Background: a motor shaft may run 0.2 mm off the axis of the gear it drives. This part sits between the motor's hub and the gear's cam, passes the torque on and takes up the offset.

With the end of the cam's tenon as datum, and distances toward the rear:
- the cam's tenon is 31.985 mm wide, 40 mm across its rounded ends and 2.5 mm high, and reaches forward to the cam's shoulder;
- the cam has 0.2 mm of end play forward along the hub, which lets the coupling slide;
- the hub's tenon has the same width and ends, lies at right angles to it, and runs from 2 to 5 mm;
- the hub's 26 mm barrel passes through the middle;
- there is free room 60 mm across, back to 6.8 mm.

It carries up to 3.7 N m at up to 5,000 rpm, greased, and slides a little on every turn. The gear reduces 50 to 1, and this coupling may add at most 15 arc seconds of play at the output. Make 2,000 a year.

Two crossed slots let each tenon slide in its own direction, so any offset is the sum of two straight moves.

Both slots are 32 mm wide, which leaves 0.015 mm of play on flats 24 mm long. Over two joints, both ways and divided by 50, that is about 10 arc seconds at the output. Such play calls for ground flanks. The disc is turned from hardened and tempered 42CrMo4, to resist wear from the constant sliding, then slotted and ground.

A 2 mm web separates the slots. Each slot is 2.4 mm deep, a little less than the cam's tenon is high, so that tenon lands on the floor and the cam's shoulder stays 0.1 mm clear.

As drawn, the flanks meet the floors in sharp corners, which a grinding wheel can't reach. The radius it leaves, some 0.2 mm, would foul the tenons' square edges, which have only 0.0075 mm free on each side, and keep them off the floors. Before the disc is made, each of these four corners needs a wheel relief, 0.5 mm wide and 0.3 mm deep, cut into it at 45 degrees.

The 26.6 mm bore leaves 0.3 mm round the hub, more than the offset. At 52 mm across, the disc keeps 10 mm of steel beside each slot and runs free in its room.

The model, in CadQuery:

```python
"""Oldham insert. A disc with two crossed slots: one takes the cam plug's tenon, the other the hub's head.

z points forward. The end of the cam's tenon, the brief's datum, lies at WEB_Z, which is z = -11.7.
"""

import cadquery as cq

BREAK = 0.3
WAVE_W = 9
WAVE_INSET = 1.5
CUP_FLEX_Z = 2.5
CUP_CAM_Z = CUP_FLEX_Z - WAVE_INSET
FLOAT_BORE = 26.6  # cam and insert float on the hub
TENON_W = 32
TENON_H = 2.5
INSERT_D = 52
INSERT_WEB = 2
SLOT_DEPTH = 2.4
CAM_BACK_Z = CUP_CAM_Z - WAVE_W - 1.2
WEB_Z = CAM_BACK_Z - TENON_H
HUB_HEAD_Z = WEB_Z - INSERT_WEB

disc = (
    cq.Workplane("XY", origin=(0, 0, HUB_HEAD_Z - SLOT_DEPTH))
    .circle(INSERT_D / 2)
    .extrude(INSERT_WEB + 2 * SLOT_DEPTH)
    .edges("%CIRCLE")
    .chamfer(BREAK)
    .faces(">Z")
    .workplane(origin=(0, 0, 0))
    .hole(FLOAT_BORE)
)

cam_slot = cq.Workplane("XY", origin=(0, 0, WEB_Z)).rect(2 * INSERT_D, TENON_W).extrude(SLOT_DEPTH)
hub_slot = cq.Workplane("XY", origin=(0, 0, HUB_HEAD_Z)).rect(TENON_W, 2 * INSERT_D).extrude(-SLOT_DEPTH)

result = disc.cut(cam_slot).cut(hub_slot)
```
